A simulator's control stick pivots fore and aft on two coaxial pins, one on each side. One pin also turns a potentiometer. Distances run outward from the stick's middle along the pivot's axis.

- A moving yoke, with an 8 mm hole, lies from 19 to 34 mm. An M4 set screw at 27 mm locks the pin in it. The pin must not pass the yoke's inner face.
- A fixed cheek holds a plain bush of 8 mm bore from 35.2 to 40.7 mm. The cheek's outer face is at 40.9 mm.
- The potentiometer's 6 mm D-shaft reaches in to 44.7 mm, and must turn with the pin without slack.
- A bracket round the outer end leaves 27 mm of width.
- Swing ±12°. Worst load 1.25 kN across each pin, when the stick is forced against its stop.
- Fitted from outside. Four a year.

Two jobs meet here, a bearing journal and a shaft coupling, so the pin has two diameters. The journal is 7.95 mm, which runs freely in the 8 mm bush and slides into the yoke. From the bush's middle to the yoke is about 4 mm, so 1.25 kN bends it with 5 Nm, or roughly 100 MPa. Stainless 303 carries that, does not rust in the bush and turns easily.

The 22 mm journal ends at 20.7 mm, just short of the yoke's inner face, and gives the set screw full contact.

The potentiometer's shaft needs a 6.1 mm socket, which would leave too little wall in 8 mm. A head of 14 mm diameter and 12 mm length holds it instead, with an M3 set screw on the shaft's flat. The head stays 1.8 mm clear of the cheek.

The part in FreeCAD (millimetres):

```python
"""Pitch pin. Its outer end is at z = 0, 54.7 mm from the stick's middle, and z points outward."""

import FreeCAD as App
import Part
from FreeCAD import Vector

PIN_D = 8
PIN_PLAY = 0.05
PIN_HEAD_D = 14
PIN_HEAD_L = 12
PITCH_PIN_L = 22
POT_DEEP = 10


def pot_socket(part):
    """The end at z = 0 takes a potentiometer's 6 mm shaft, locked by an M3 set screw on its flat."""
    depth = POT_DEEP + 0.5
    socket = Part.makeCylinder(6.1 / 2, depth, Vector(0, 0, -depth))
    screw = Part.makeCylinder(3 / 2, PIN_HEAD_D, Vector(0, 0, -POT_DEEP / 2), Vector(0, 1, 0))
    return part.cut(socket).cut(screw)


def pin_steps(length):
    return [(PIN_HEAD_D, PIN_HEAD_L), (PIN_D - PIN_PLAY, PIN_HEAD_L + length)]


length = PITCH_PIN_L

head, shank = [Part.makeCylinder(d / 2, end, Vector(0, 0, -end)) for d, end in pin_steps(length)]
pin = head.fuse(shank).removeSplitter()
ends = [e for e in pin.Edges
        if abs(e.CenterOfMass.z) < 0.01 or abs(e.CenterOfMass.z + PIN_HEAD_L + length) < 0.01]
pin = pin.makeChamfer(0.5, ends)

result = pot_socket(pin)
Part.show(result)
```
